Each gripper cushions its piston at both ends of the stroke with the same small ring, so 4,000 are needed a year. Heights are from the floor of the ring's seat. The seat is 22 mm across and 1.6 mm deep, widening to 23.6 mm over its lowest 0.8 mm, with a small chamfer at its mouth; the ring must hold there without glue and go in by hand. The opposing flat face must first touch 2.2 mm up. At the lower end a 13.6 mm hub passes through the ring, and meets metal after another 0.2 mm. The static load is up to 633 N, with a blow at about 0.5 m/s, 5 million times at each end. Compressed air must still get across the ring while the piston rests on it. Grease is present, and the temperature is -10 to 60 °C.

Only 0.2 mm of give is allowed under 633 N, so soft rubber is out. I take TPU of 50 Shore D, injection moulded.

- The ring is 22 mm outside and 2.2 mm high, so 0.6 mm stands out of the seat. The 14.6 mm bore clears the hub by 0.5 mm.
- Four slots, 3 mm wide and 0.6 mm deep, cross the exposed part and let air through. They leave about 168 mm² of contact: 633 / 168 = 3.8 MPa. The give under a blow is to be tested.
- A bead of 22.7 mm, 0.35 mm a side, snaps into the wider part of the seat. A 30° cone on the back, 0.5 mm high, leads it past the lip when greased. The bead ends 0.7 mm up, inside the 0.8 mm undercut.
- The mould parts at the bead's crest, so the bead needs no slides.

The part in OpenSCAD (millimetres):

```openscad
// Damper. End cushion of urethane, 50 Shore D; its back lies in its seat at z = 0

$fn = 96;
eps = 0.01;

SEAT_D = 22;
SEAT_H = 1.6;
SEAT_UNDERCUT_H = 0.8;
DAMPER_ID = 14.6;
DAMPER_D = SEAT_D;
DAMPER_H = 2.2;
DAMPER_BARB = 0.35;
DAMPER_LEAD_H = 0.5;
DAMPER_LEAD_ANGLE = 30;  // the bead's cone leads it past the seat's lip
DAMPER_BEAD_D = SEAT_D + 2 * DAMPER_BARB;
DAMPER_BEAD_H = SEAT_UNDERCUT_H - 0.1;  // greased, it snaps into the undercut by hand
DAMPER_SLOTS = 4;
DAMPER_SLOT_W = 3;  // let the air past a seated damper
DAMPER_PROUD = DAMPER_H - SEAT_H;

back_d = DAMPER_BEAD_D - 2 * DAMPER_LEAD_H * tan(DAMPER_LEAD_ANGLE);

// Turned feature, from the (diameter, z) points of its half section.
module turned(points) {
    rotate_extrude()
        polygon([for (p = points) [p[0] / 2, p[1]]]);
}

module damper() {
    difference() {
        turned([
            [DAMPER_ID, 0],
            [back_d, 0],
            [DAMPER_BEAD_D, DAMPER_LEAD_H],
            [DAMPER_BEAD_D, DAMPER_BEAD_H],
            [DAMPER_D, DAMPER_BEAD_H],
            [DAMPER_D, DAMPER_H],
            [DAMPER_ID, DAMPER_H]
        ]);
        for (i = [0 : DAMPER_SLOTS - 1])
            rotate([0, 0, i * 360 / DAMPER_SLOTS])
                translate([DAMPER_D / 4, -DAMPER_SLOT_W / 2, DAMPER_H - DAMPER_PROUD])
                    cube([DAMPER_D / 2, DAMPER_SLOT_W, DAMPER_PROUD + eps]);
    }
}

damper();
```
